Threaded top of a levelling jack's post.

- Datum: the post's upper end. The post is a mild steel tube, 48.3 mm outside with a 4 mm wall, open inside.
- An M24 x 3 screw runs through on the post's axis and carries the machine.
- A lock nut, 36 mm across flats and 12 high, tightens down on top. The screw's head comes down to 40 mm above the datum.
- Load: 3.6 kN down, and up to 500 N sideways at the screw's tip, at most 113 mm above the datum.
- Workshop use, turned by hand under load.
- 120 a year.

The nut must become one with a mild steel tube, so it is S235 too, turned from bar and welded on.

A spigot, 39.8 across and 15 long, drops into the 40.3 bore and centres the thread before welding. Above it a flange, 48 across and 20 high, sits on the tube's end and gives the lock nut a flat face. A 2 mm chamfer under the flange's rim forms the groove for the weld.

The thread runs through both, 35 long, nearly one and a half times its diameter. That length steadies the screw against the side push, which makes 500 N x 113 mm = 57 N m at the tube's end.

Spigot, shoulder and thread are cut in one chucking, so the screw stands in line with the post. Chamfers of 1 mm at both ends of the thread start the screw, and the thread is masked when the jack is painted.

CAD program (CadQuery, mm):

```python
"""Jack nut. Origin: the shoulder that sits on the post."""

import cadquery as cq

EDGE = 2  # chamfer under the flange's rim
LIP = 1  # chamfer on the outer rim and the thread's mouth, at both ends
JACK_THREAD = 24
JACK_NUT_D, JACK_NUT_H, JACK_SPIGOT_D, JACK_SPIGOT_L = 48, 20, 39.8, 15

nut = (
    cq.Workplane("XY")
    .circle(JACK_NUT_D / 2)
    .extrude(JACK_NUT_H)
    .faces("<Z")
    .edges()
    .chamfer(EDGE)  # groove for the weld
    .faces("<Z")
    .workplane()
    .circle(JACK_SPIGOT_D / 2)
    .extrude(JACK_SPIGOT_L)
    .faces("<Z")
    .workplane()
    .hole(JACK_THREAD)
    .faces("<Z or >Z")
    .edges()
    .chamfer(LIP)
)

result = nut
```
